Design the piece at the top of a screw stool's frame that carries the seat's spindle and joins the three legs. The datum is the centre of its top face.

- **Spindle:** beech, vertical, single right-hand thread, 36 mm outside, 29 mm root, pitch 9, 90° profile with 1 mm flats. It needs 0.8 mm of play on the diameter.
- **Stop:** a 35 mm disc on the spindle's tip, 250 mm below the seat's boss, must catch on your underside. Travel is at least 180 mm.
- **Boss:** lands flat on your top face at the lowest setting.
- **Legs:** 25 mm (radial) x 30 mm, corners of 4 mm radius, 120° apart, leaning 16.5°. Their axes meet the floor 590 mm down at 215 mm radius. They are tied together lower down.
- **Room:** a guide disc starts 180 mm below the datum.

Loads are 1,600 N down, 99 N m of tilt from the spindle, and 800 N up at the stop. Use is indoors. We need 5,000 a year.

The tilt sets the nut's length. Over 50 mm it presses the end turns with about 6 × 99,000 / (33 × 50²) = 7 MPa; over 30 mm it would be 20, and beech dents across the grain at 8 to 10. 50 mm also leaves 250 − 50 = 200 mm of travel.

The hub is beech, 170 mm across, routed from thick board, with the underside and thread turned in one chucking so that they share an axis. Only a 56 mm collar is 50 mm thick. Outside it the underside rises to the rim as a cone square to the legs, so each mortise is about 28 mm deep. The mortises take the legs' whole section with 0.1 mm for glue. They leave over 6 mm of wood above them and over 12 mm beside the thread.

A 1 mm chamfer takes the feather edge off both ends of the thread. The rim is rounded to 12 mm.

The model, in CadQuery:

```python
"""Hub. The nut, its top face on z = 0, with a slanting mortise beneath for each leg."""

from math import cos, radians, sin, tan
import cadquery as cq

BOARD = 30
RIM_R = 12
HUB_D = 170  # the boss too
SEAT_HEIGHT = 650  # at its lowest
HUB_RIM = 27  # the underside is a cone square to the legs, and this is its depth at the rim before rounding
NUT_D, NUT_LENGTH = 56, 50
NUT_CHAMFER = 1  # takes the feather off both ends of the thread
THREAD_D = 36
PITCH = 9
THREAD_DEPTH = 3.5
THREAD_ANGLE = 90  # the flanks wedge, so the screw locks itself at any friction over 0.06
THREAD_FLAT = 1
THREAD_PLAY = 0.8  # on the diameter, in nut and guide, since wood swells
GLUE_PLAY = 0.1  # room for the glue in sockets and mortises
LEG_ANGLES = (60, 180, 300)
SPLAY = 16.5
LEG, LEG_W = 25, 30  # thick and wide
LEG_EDGE_R = 4
FOOT_R = 215  # to the middle of a foot
MORTISE = 28  # depth in the hub, which takes the leg's whole section along its grain
SLOPE, SIN, COS = tan(radians(SPLAY)), sin(radians(SPLAY)), cos(radians(SPLAY))
HUB_TOP = SEAT_HEIGHT - 2 * BOARD
CONE_DEPTH = HUB_RIM + (HUB_D - NUT_D) / 2 * SLOPE
LEG_LENGTH = (HUB_TOP - HUB_RIM) * COS + (FOOT_R - HUB_D / 2) * SIN + MORTISE
ROOT_D = THREAD_D - 2 * THREAD_DEPTH
GUIDE_D = THREAD_D + THREAD_PLAY
NUT_BORE = ROOT_D + THREAD_PLAY
LEG_LEAN = cq.Location((0, 0, 0), (0, 1, 0), -SPLAY)
LEG_PLACE = cq.Location((FOOT_R, 0, 0)) * LEG_LEAN


def mortise_mouths():
    """Where the legs enter the hub, z pointing down each leg."""
    return [
        cq.Location((0, 0, -HUB_TOP), (0, 0, 1), angle)
        * LEG_PLACE
        * cq.Location((0, 0, LEG_LENGTH - MORTISE), (1, 0, 0), 180)
        for angle in LEG_ANGLES
    ]


def thread_turn(floor_r, way):
    """One turn of thread groove with its floor at floor_r; it opens outward (way = 1) or inward (-1)."""
    depth = THREAD_DEPTH + 0.25
    narrow = THREAD_FLAT / 2
    wide = narrow + depth * tan(radians(THREAD_ANGLE / 2))
    mouth_r = floor_r + way * depth
    path = cq.Wire.makeHelix(PITCH, PITCH, floor_r)
    return (
        cq.Workplane("XZ")
        .polyline([(floor_r, -narrow), (mouth_r, -wide), (mouth_r, wide), (floor_r, narrow)])
        .close()
        .sweep(path, isFrenet=True)
    )


groove = thread_turn(GUIDE_D / 2, -1)
bore, nut, rim = NUT_BORE / 2, NUT_D / 2, HUB_D / 2
hub = (
    cq.Workplane("XZ")
    .polyline([(bore, 0), (bore, -NUT_LENGTH), (nut, -NUT_LENGTH), (nut, -CONE_DEPTH), (rim, -HUB_RIM), (rim, 0)])
    .close()
    .revolve(360, (0, 0), (0, 1))
    .edges(cq.selectors.RadiusNthSelector(0))
    .chamfer(NUT_CHAMFER)
    .edges(cq.selectors.RadiusNthSelector(-1))
    .fillet(RIM_R)
)

mortise = (
    cq.Workplane("XY")
    .box(LEG + GLUE_PLAY, LEG_W + GLUE_PLAY, 2 * MORTISE)
    .edges("|Z")
    .fillet(LEG_EDGE_R + GLUE_PLAY / 2)
)
for mouth in mortise_mouths():
    hub = hub.cut(cq.Workplane(obj=mortise.val().moved(mouth)))

for turn in range(NUT_LENGTH // PITCH + 2):
    hub = hub.cut(groove.translate((0, 0, -(turn + 0.5) * PITCH)))

result = hub
```
